Half of a split drum magnetises a steel rope that runs through it. We need the body that holds the half's magnets and lines its bore.

Datum: the rope's axis at mid-length; angles run from the hinge side, in the split plane.

- Clear bore: 62 mm.
- Six magnets, 20 mm along the rope, 12 mm wide, 10 mm deep, from radius 33 mm, at 15 to 165 degrees in 30 degree steps.
- A steel half ring against each end of the magnets: 3.04 mm thick, radius 33.3 to 45 mm, ending 3 mm above the split.
- Outside, a band of austenitic stainless steel, which takes no flux from the half rings, with an inner radius of 45.5 mm, held by 2.9 mm tapping screws at ±17 mm, 30 and 150 degrees.
- Side plates from ±21 to ±36.9 mm, bored to radius 33.4 mm. Each has M3 screws at 45 and 135 degrees and 3 × 10 mm dowels at 60 and 120, on radius 39.5 mm.

Weather and rope grease reach it. 200 a year.

The body must not carry flux past the magnets, and it is full of radial pockets and curved slots. Printing it in PA12 powder gives all of them in one piece without draft or tooling, which suits 200 a year.

A 2 mm liner runs the drum's length, and the side plates slip over its ends. The 42 mm wide middle fills the space up to the band, with 0.1 mm to spare. Pockets and slots are open outward, so the magnets and rings drop in, are glued, and are then covered by the band. They have 0.3 mm of play each side, for print tolerance and glue. The pockets open into the slots, so magnet and ring touch.

Between each slot and the end face stand 7.6 mm of nylon. That takes 6 mm deep holes for threaded inserts, reamed dowel holes, and the pilots for the band's screws. The split face is set back 0.3 mm, so that the halves close on their metal plates.

CAD program (build123d, mm):

```python
"""Magnet carrier."""

from math import cos, radians, sin
from build123d import *

bore_d, liner_wall, drum_d = 62, 2, 100
liner_r = bore_d / 2 + liner_wall
band_w, band_d, band_t, split_gap = 42, 94, 1.52, 0.3
carrier_r = band_d / 2 - band_t - 0.1
cheek_t = 15.875
drum_half = band_w / 2 + cheek_t
tie_r, tie_angles, insert_l = 39.5, (45, 135), 5
cheek_pin_d, cheek_pin_l, cheek_pin_angles = 3, 10, (60, 120)  # dowels keep the hinge lugs in line
band_screw_x, band_screw_angles, pilot_d, pilot_l = 17, (30, 150), 2.3, 10
slot_play = 0.3
pole_t = 3.04
trough_floor = 3
magnet_size, magnet_angles = (20, 12, 10), range(15, 180, 30)
pole_x = magnet_size[0] / 2 + 0.1
X = Vector(1, 0, 0)
UP = (Align.CENTER, Align.CENTER, Align.MIN)
DOWN = (Align.CENTER, Align.CENTER, Align.MAX)


def toward(way, *point):
    """A place whose z points that way."""
    return Plane(origin=point or (0, 0, 0), z_dir=way).location


def polar(r, angle):
    return r * cos(radians(angle)), r * sin(radians(angle))


def blind(d, depth):
    Cylinder(d / 2, depth, align=DOWN, mode=Mode.SUBTRACT)


def half_ring(inner, outer, above, x=0):
    """The sketch of a ring about the rope's axis, cut off at that height."""
    with BuildSketch(Plane.YZ.offset(x)) as ring:
        Circle(outer)
        Circle(inner, mode=Mode.SUBTRACT)
        with Locations((0, above)):
            Rectangle(3 * outer, 2 * outer, align=(Align.CENTER, Align.MAX), mode=Mode.SUBTRACT)
    return ring.sketch


def radial(angle, r, x=0):
    """A place on a drum, looking outward; the angle is counted from the hinge side."""
    return Plane(origin=(x, *polar(r, angle)), x_dir=X, z_dir=(0, *polar(1, angle))).location


tie_spots = [polar(tie_r, a) for a in tie_angles]
cheek_pin_spots = [polar(tie_r, a) for a in cheek_pin_angles]
band_screws = [radial(a, band_d / 2, side * band_screw_x) for a in band_screw_angles for side in (-1, 1)]
insert_spots, pin_spots = ([toward(X * side, side * band_w / 2, *p) for side in (-1, 1) for p in spots] for spots in (tie_spots, cheek_pin_spots))


def make_carrier():
    """Half the liner, with the body that lies under the band."""
    with BuildPart() as carrier:
        extrude(half_ring(bore_d / 2, liner_r, split_gap), amount=drum_half - split_gap, both=True)
        extrude(half_ring(liner_r, carrier_r, split_gap), amount=band_w / 2, both=True)
        with Locations(*insert_spots):
            blind(4, insert_l + 1)
        with Locations(*pin_spots):
            blind(cheek_pin_d, cheek_pin_l / 2 + 0.5)
        with Locations(*band_screws):
            blind(pilot_d, pilot_l + band_t)
    return carrier.part


def slot_for(x, thickness):
    extrude(half_ring(liner_r, drum_d / 2, trough_floor, x + thickness / 2), amount=thickness / 2 + slot_play, both=True, mode=Mode.SUBTRACT)


magnet_spots = [radial(a, liner_r) for a in magnet_angles]

with BuildPart() as carrier:
    add(make_carrier())
    slot_for(pole_x, pole_t)
    slot_for(-pole_x - pole_t, pole_t)
    with Locations(*magnet_spots):
        Box(2 * pole_x, magnet_size[1] + 2 * slot_play, drum_d / 2, align=UP, mode=Mode.SUBTRACT)

result = carrier.part
```
